Between the two aluminium side plates of a robot's lower arm, 272 mm apart, a cross member gathers the push of the shoulder and elbow actuators. Measured from the middle of the arm, 8 mm lugs are welded to its rear and lower faces at ±53 and ±87 mm and carry 2.2 kN at each pair, on pins 36 mm behind and 35 mm below the member's centre; two more on its front face at ±17 mm carry 4.4 kN. The side plates reach 28 mm above that centre and have a 30 mm square window around it, the arm leans 30 to 100° up from level, rain gets in, and 20 are needed a year.

Taken as a beam on two supports with all forces in one plane, the middle sees 4,400 × 272/4 + 2,200 × 66 = 444 N·m. A 40 × 40 × 4 mm box section has a modulus of 6,298 mm³, so the stress is 71 MPa if that plane is square to a face. But the shoulder actuators push mostly across the arm and the elbow actuator mostly along it, so the tube bends toward a corner, where its modulus falls to as little as 6,298/√2 = 4,453 mm³. With the whole 444 N·m in that plane the stress would be 100 MPa; pushes that cross add up to less, so it stays below that. The lugs are welded at the middle, where 6061-T6 keeps a yield strength of only about 105 MPa, so the tube holds at full push with little to spare. The rear lugs also twist each end with about 90 N·m, which a closed section carries at 9 MPa.

A square tube gives flat faces for the lugs on three sides; a round one would need shaped lugs. It is sawn to 272 mm from stock, so length is the only size to hold.

Its 32 mm bore surrounds the windows, and the outer edge is left for the weld. Two 5 mm holes in the lower wall, 100 mm each side of the middle, vent and drain it. With the arm's lean, rainwater gathers in the rear lower corner, so both holes sit 13 mm behind the middle of the wall, next to the rear wall; in the middle they would leave some 3 mm standing behind the windows' edges. With the arm past upright, up to 2 mm stays in the rear upper corner until the arm comes down.

CAD program (CadQuery, mm):

```python
"""Arm cross tube."""

import cadquery as cq

SIDES = (-1, 1)  # right, left
CHEEK_Y = 136

w = 40
h = 40
wall = 4

member = (
    cq.Workplane("XY")
    .box(w, 2 * CHEEK_Y, h)
    .cut(cq.Workplane("XY").box(w - 2 * wall, 2 * CHEEK_Y, h - 2 * wall))
)

# vents and drains, next to the rear wall, where the leaning arm gathers rain
drains = (
    cq.Workplane("XY", origin=(0, 0, -h / 2))
    .pushPoints([(-13, s * 100) for s in SIDES])
    .circle(5 / 2)
    .extrude(wall)
)

result = member.cut(drains)
```
